The hip motor of a walking exoskeleton stands on top of a flat gear case and needs a cover in two halves, split along the case's middle plane. This is one half. It serves outboard on the left hip and inboard on the right.

Distances are behind and above the hip axis, along the motor's line.
- Case: 40 mm thick, top at 156.
- Motor: 54 mm across, centred 63 behind, from 161 to 215.5 up, with screw heads standing 1.4 proud. An encoder of 30 mm reaches 222.5.
- Two M2.5 threads in the case, at (40.5, 143) and (96, 140).
- A 6 mm lead enters the inboard side at (99, 180) and meets the motor's leads behind it, 204 up.
- The motor must shed heat to the room's air, and fingers must not reach it.
- It carries only itself and knocks.
- 200 a year.

With 200 halves a year a mould isn't worth making, so the half is printed in resin. That also allows a barrel which narrows into a point on the flat skirt.

The wall is 2 mm. Inside, the barrel clears the motor by about 1.7 mm or more, enough for the screw heads, and its end lies at 232, well beyond the encoder. The skirt laps over the case with 0.2 mm of play and takes the two M2.5 screws.

Nine rows of paired slots and two single ones near the top let air through. They are 2.6 mm wide, too narrow for a finger.

A hollow duct behind the barrel houses the leads. Its 16 x 8 mm opening is in this half too, because on the right hip this half faces inboard. A boss near the top takes a 3 mm dowel, which lines the two halves up where no screw holds them.

The model, in CadQuery:

```python
"""Hip cowl left."""

import math
import cadquery as cq


def turn(angle, a, b, *radius):
    """A corner turned anticlockwise about the origin."""
    c, s = math.cos(math.radians(angle)), math.sin(math.radians(angle))
    return (a * c - b * s, a * s + b * c, *radius)


CLEAR = {2.5: 2.9, 3: 3.4, 4: 4.5, 5: 5.5, 6: 6.6, 8: 9}
CORNER = 3.2  # inside corners of milled outlines
HIP_LEAN = 21
CASE_HALF = 20
COWL_R, COWL_WALL, COWL_PLAY, VENT_PITCH, VENT_WIDE = 31, 2, 0.2, 9.5, 2.6


def hip(*corner):
    """A corner given upright, in the hip drive's leaning frame."""
    return turn(HIP_LEAN, *corner)


OFFSET = 63
OUTLINE = [(-12, -16), (18, -40, 5), (58, -31, 30), (82, -34, 14), (101, -12, 14), (101, hip(123, 38)[1], CORNER), hip(146, 38), (hip(146, 111)[0], 156), (37, 156), (37, 67, 20), (27, 47, 10), (-12, 16)]
COWL_SCREWS = [(40.5, 143), (96, 140)]
TIP, FULL, END, FLANK, CROWN = 107, 165, 232, 900, 10
SKIRT = [(34.8, 95, 2), (70, 94, 90), hip(145, 68, 2), hip(145, 114, 2), (34.8, 158.5, 3)]
VENT, VENTS, DOWEL = 122, 9, (41, 224)
DUCT = [(80, 166, 2), (107, 166, 4), (107, 229, 8), (80, 229, 2)]
DUCT_INSIDE = [(82, 168), (105, 168, 2), (105, 227, 6), (82, 227)]  # DUCT less COWL_WALL
DUCT_HALF, DUCT_HOLE = 14, (99, 180)

ROOM = CASE_HALF + COWL_PLAY
FACE, PAST = ROOM + COWL_WALL, COWL_R + 2


def shape(plane, corners):
    """A closed outline through the corners, rounded where they name a radius."""
    runs = []
    for before, here, after in zip(corners[-1:] + corners[:-1], corners, corners[1:] + corners[:1]):
        p = cq.Vector(*here[:2])
        if len(here) == 2:
            runs.append([p])
            continue
        a, b = (cq.Vector(*before[:2]) - p).normalized(), (cq.Vector(*after[:2]) - p).normalized()
        half = math.acos(a.dot(b)) / 2
        reach = here[2] / math.tan(half)
        runs.append([p + a * reach, p + (a + b).normalized() * (here[2] * (1 / math.sin(half) - 1)), p + b * reach])
    sketch = plane.moveTo(runs[0][0].x, runs[0][0].y)
    for run, following in zip(runs, runs[1:] + runs[:1]):
        if len(run) == 3:
            sketch = sketch.threePointArc((run[1].x, run[1].y), (run[2].x, run[2].y))
        if (following[0] - run[-1]).Length > 1e-6:
            sketch = sketch.lineTo(following[0].x, following[0].y)
    return sketch.close()


def side(y):
    """A workplane of (x, z) at y, which extrudes outwards, along -y."""
    return cq.Workplane("XZ", origin=(0, y, 0))


def rounded_bar(corners, half, radius):
    """A side outline, 2 x half thick, with the edges of its faces rounded."""
    return shape(side(half), corners).extrude(2 * half).faces("|Y").edges().fillet(radius)


def barrel(wall):
    r, low, belly = COWL_R - wall, TIP - 5, (FULL + END - CROWN) / 2 + 3
    corners = [(0, low), (FACE - 1 - wall, low), (r - 0.4, FULL - 12, 160), (r + 0.6, belly, FLANK), (r - 0.4, END - wall, CROWN - wall), (0, END - wall)]
    return shape(cq.Workplane("XZ", origin=(OFFSET, 0, 0)), corners).revolve(360, (0, 0, 0), (0, 1, 0))


def make_hip_cowl_left():
    """Half of a vented barrel over the motor, which runs out in a point on a flat skirt."""
    hollow = barrel(COWL_WALL).cut(side(PAST).pushPoints([DOWEL]).circle(9 / 2).extrude(2 * PAST))

    inside = DUCT_HALF - COWL_WALL
    shell = (
        rounded_bar(SKIRT, FACE, 1.5)
        .union(barrel(0))
        .union(rounded_bar(DUCT, DUCT_HALF, 1.9))
        .cut(shape(side(inside), DUCT_INSIDE).extrude(2 * inside))
        .cut(side(DUCT_HALF).pushPoints([DUCT_HOLE]).slot2D(16, 8, 90).extrude(2 * DUCT_HALF))
        .cut(hollow)
        .cut(shape(side(ROOM), OUTLINE).offset2D(COWL_PLAY).extrude(2 * ROOM))
    )

    for k in range(VENTS):
        z = VENT + k * VENT_PITCH
        long = 19 * min(1, (z - TIP) / (FULL - TIP))
        centres = [(OFFSET + s * (long * 0.7 + 1), z) for s in (-1, 1)]
        shell = shell.cut(side(PAST).pushPoints(centres).slot2D(long, VENT_WIDE).extrude(2 * PAST))
    top = VENT + VENTS * VENT_PITCH + 3
    for k, long in enumerate((20, 16)):
        shell = shell.cut(side(PAST).pushPoints([(OFFSET, top + 6 * k)]).slot2D(long, VENT_WIDE).extrude(2 * PAST))

    return (
        shell
        .cut(side(PAST).pushPoints(COWL_SCREWS).circle(CLEAR[2.5] / 2).extrude(2 * PAST))
        .cut(side(-FACE).pushPoints(COWL_SCREWS).circle(5.5 / 2).extrude(10))
        .cut(side(0).pushPoints([DOWEL]).circle(3.3 / 2).extrude(6))
        .cut(cq.Workplane("XY").box(400, PAST, 400, centered=(True, False, False)))
    )


result = make_hip_cowl_left()
```
